This part carries one spinning mop of a robot cleaner and turns on a PC-ABS post, 8.7 mm across at its foot, tapering 0.6 degrees a side and 36.4 mm high, between a collar 13 mm across and 0.2 mm high at the foot and an 11 mm washer screwed on the top; 600,000 are needed a year, half of them swinging 68 degrees and half fixed. Taking the post as origin and heights from the deck's top, the mop's 13 mm spindle passes down at (45, 0) with a 12.5 × 1.6 O-ring, whose drag keeps it from turning while a screw lifts it 12 mm, its gear is 33.6 mm across, the motor's pinion sits at (29.6, −18.4) between two screw heads that reach 11.3 mm from its axis, and a cover closes the gears at 9.4 mm with screws at (22.4, −1.8) and (47.2, −22.6). A ring of 11 mm bore and 3 mm length takes the swing drive's gear, 31.2 mm across its pitch circle, at 33.3 mm, a 2.9 mm locking screw enters a boss 5.2 mm high at (22, 12), and the 2 mm deck has a 19.8 mm hole for the fixed one and a slot 20.4 mm wide, with end centres 66.8 degrees apart, to stop the other. The pad pushes up with 2.5 N, knocks bring 0.6 N m, and water drips nearby.

The pad's push acts 45 mm from the post and tries to tip the case. A hub as tall as the post, 36 mm, turns that into 2.5 × 45 / 36 = 3.1 N at each end. Its bore follows the post's taper with 0.09 mm of room, so the 0.6 degrees that the mould needs cost no play. A buttress toward the spindle and ribs on the floor stiffen the hub's root.

PA6-GF30 is stiff. Its glass fibres can score the softer post, most of all at the top, where a knock makes the swing gear's teeth push with 600 / (15.6 × cos 20°) = 41 N. With the pad's 3.1 N, the last 5 mm of the hub then press with 44 / (5 × 8) = 1.1 MPa. That is still low for these plastics, and a swing of 68 degrees slides only 4.7 mm, so the wear stays small. One moulding holds everything: a 2 mm floor, 1.7 mm walls round the gears, and two bosses for the cover's screws. The top of the hub steps in to 11 mm for the swing drive's ring.

Under the floor a neck 19.4 mm across reaches into the deck. It fits the fixed one's hole, and in the slot its sides meet the ends after 68 degrees. Inside the neck, a recess open to the top holds the O-ring round the spindle. A hollow dome fits over the locking boss, and its hole is only used on the fixed side.

The part in OpenSCAD (millimetres):

```openscad
// Mop case. Its tall hub keeps the pad level on the chassis' post.
// The origin is on the post's axis, at the floor under the robot; the deck's top is at z = 23.

$fn = 180;
eps = 0.01;

function polar(r, angle, at = [0, 0]) = at + r * [cos(angle), sin(angle)];
function tip(gear) = gear[0] * (gear[1] / 2 + 1);
function apart(a, b) = a[0] * (a[1] + b[1]) / 2;

O = [0, 0];
DRAFT = 0.6;
WALL = 2;
THIN = 1.6;
CORNER = WALL / 2;  // inside radii where walls meet
THIN_CORNER = THIN / 2;
PLAY = 0.2;  // running clearance of mouldings
TIGHT = 0.03;  // press fits; in plastics a knurl, a shoulder or a neighbour keeps the part as well
// thread-forming screws, ISO 7049: BIG is 2.9, SMALL is 2.2
PILOT_SMALL = 1.75;
CLEAR_BIG = 3.2;
BOSS_BIG = 3;
BOSS_SMALL = 2.4;
DECK = 21;
MOP_PINION = [0.8, 20];  // module, teeth
MOP_GEAR = [0.8, 40];
GEAR_A = 0.3;
GEAR_ROOM = 0.7;
MOP_ARM = 45;
SPINDLE_AT = [MOP_ARM, 0];
MOP_MOTOR_ANGLE = 230;
MOP_MOTOR_AT = polar(apart(MOP_PINION, MOP_GEAR), MOP_MOTOR_ANGLE, SPINDLE_AT);
MOP_BASE = 23.2;
MOP_FLOOR = 25.2;
MOP_SEAM = 32.4;
MOP_SCREWS = [[22.4, -1.8], [47.2, -22.6]];
SOCKET_R = 6.5;
MOP_SWING_Z = 56;
SLIP_RING = [11, 12, 3];  // on top of the case's hub, in the swing gear's bore
SLIP_Z = [MOP_SWING_Z + GEAR_A, MOP_SWING_Z + GEAR_A + SLIP_RING[2]];
MOP_LOCK = [22, 12];  // the screw that locks the fixed drive
LOCK_TOP = 28.2;

// Outlines are bands round circles, each [centre, radius].
function grown(circles, by) = [for (c = circles) [c[0], c[1] + by]];

// The band, true at z0, drawn to z1 with its sides leaning in. It starts a little before z0.
module prism(circles, z0, z1, lean = DRAFT, over = eps) {
    way = sign(z1 - z0);
    hull()
        for (c = circles)
            translate([c[0].x, c[0].y, z0 - way * over])
                mirror([0, 0, way < 0 ? 1 : 0])
                    cylinder(h = abs(z1 - z0) + over,
                             r1 = c[1] + over * tan(lean),
                             r2 = c[1] - abs(z1 - z0) * tan(lean));
}

// A drafted bar along x.
module bar(x0, x1, width, z0, z1) {
    h = z1 - z0 + eps;
    lean = 2 * h * tan(DRAFT);
    translate([(x0 + x1) / 2, 0, z0 - eps])
        linear_extrude(height = h, scale = [1 - lean / (x1 - x0), 1 - lean / width])
            square([x1 - x0, width], center = true);
}

// A drafted prism with a fillet round its root, which runs out just under the floor that it stands on.
// With side = -1 it is the room inside such a wall.
module rooted(circles, z0, z1, r = CORNER, lean = DRAFT, side = 1) {
    sunk = z0 - 0.02;
    steps = 12;
    x = r * (1 - sin(lean)) / cos(lean);
    flare = concat(
        [for (i = [0:steps])
            let (t = 270 - (90 - lean) * i / steps)
            [x + r * cos(t), sunk + r + r * sin(t)]],
        [[-(z1 - sunk) * tan(lean), z1]]);
    for (i = [0:len(flare) - 2])
        hull()
            for (p = [flare[i], flare[i + 1]], c = circles)
                translate([c[0].x, c[0].y, p[1] - (side > 0 ? eps : 0)])
                    cylinder(h = eps, r = c[1] + side * p[0]);
}

module hole(d, at, z0, z1) {
    translate([at.x, at.y, z0 - eps])
        cylinder(h = z1 - z0 + 2 * eps, d = d);
}

MOP_ROOMS = [[SPINDLE_AT, tip(MOP_GEAR) + GEAR_ROOM], [MOP_MOTOR_AT, 11.8]];
DRAG_Z = DECK + 2.4;

module floor_to(top) {
    prism(grown(MOP_ROOMS, 1.8), MOP_BASE, top, 1, 0);
    for (at = MOP_SCREWS)
        prism([[at, BOSS_SMALL + 0.5]], MOP_BASE, top, 1, 0);
    prism([[O, 7], [[24, -4], 9], [MOP_LOCK, 4.8]], MOP_BASE, top, 1, 0);
}

// The wall stays within the outline that its floor has at the seam.
module wall() {
    intersection() {
        difference() {
            rooted(grown(MOP_ROOMS, 1.7), MOP_FLOOR, MOP_SEAM, THIN_CORNER, 1);
            rooted(MOP_ROOMS, MOP_FLOOR, MOP_SEAM, THIN_CORNER, 1, side = -1);
        }
        floor_to(MOP_SEAM + 1);
    }
}

module ribs() {
    bar(5, 22.5, 1.8, MOP_FLOOR, LOCK_TOP + 1);
    for (end = [polar(14, -33), MOP_LOCK])
        prism([[O, 0.9], [end, 0.9]], MOP_FLOOR, LOCK_TOP + 1);
    intersection() {
        rotate([90, 0, 0])
            linear_extrude(height = 4, center = true)
                polygon([[5, MOP_FLOOR - eps], [17, MOP_FLOOR - eps], [17, MOP_SEAM], [6, 48], [5, 48]]);
        bar(4, 20, 2, MOP_FLOOR, 50);
    }
}

difference() {
    union() {
        floor_to(MOP_FLOOR);
        wall();
        rooted([[O, 6.4]], MOP_FLOOR, SLIP_Z[0], CORNER / 2);
        prism([[O, SLIP_RING[0] / 2 + TIGHT]], SLIP_Z[0], SLIP_Z[1]);
        ribs();
        prism([[SPINDLE_AT, SOCKET_R + 3.2]], MOP_BASE, DECK);
        for (at = MOP_SCREWS)
            prism([[at, BOSS_SMALL + (MOP_SEAM - MOP_FLOOR) * tan(DRAFT)]], MOP_FLOOR, MOP_SEAM);
        prism([[MOP_LOCK, 4.7]], MOP_FLOOR, LOCK_TOP + THIN);
    }

    // pilot holes, 7 deep
    for (at = MOP_SCREWS)
        translate([at.x, at.y, MOP_SEAM - 7])
            cylinder(h = 7 + eps, d = PILOT_SMALL);

    // the hub's bore and its lead-in
    prism([[O, 4.45]], MOP_BASE, SLIP_Z[1] + eps);
    translate([0, 0, MOP_BASE - eps])
        cylinder(h = 0.6 + eps, r1 = 4.95 + eps, r2 = 4.35);

    hole(2 * SOCKET_R + PLAY, SPINDLE_AT, DECK, MOP_FLOOR);
    // the O-ring seals the spindle and drags on it
    translate([SPINDLE_AT.x, SPINDLE_AT.y, DRAG_Z - 0.9])
        cylinder(h = MOP_FLOOR - DRAG_Z + 0.9 + eps, d = 2 * SOCKET_R + 2.5);

    prism([[MOP_LOCK, BOSS_BIG + 0.25]], MOP_BASE, LOCK_TOP);
    hole(CLEAR_BIG, MOP_LOCK, LOCK_TOP, MOP_SEAM);
}
```
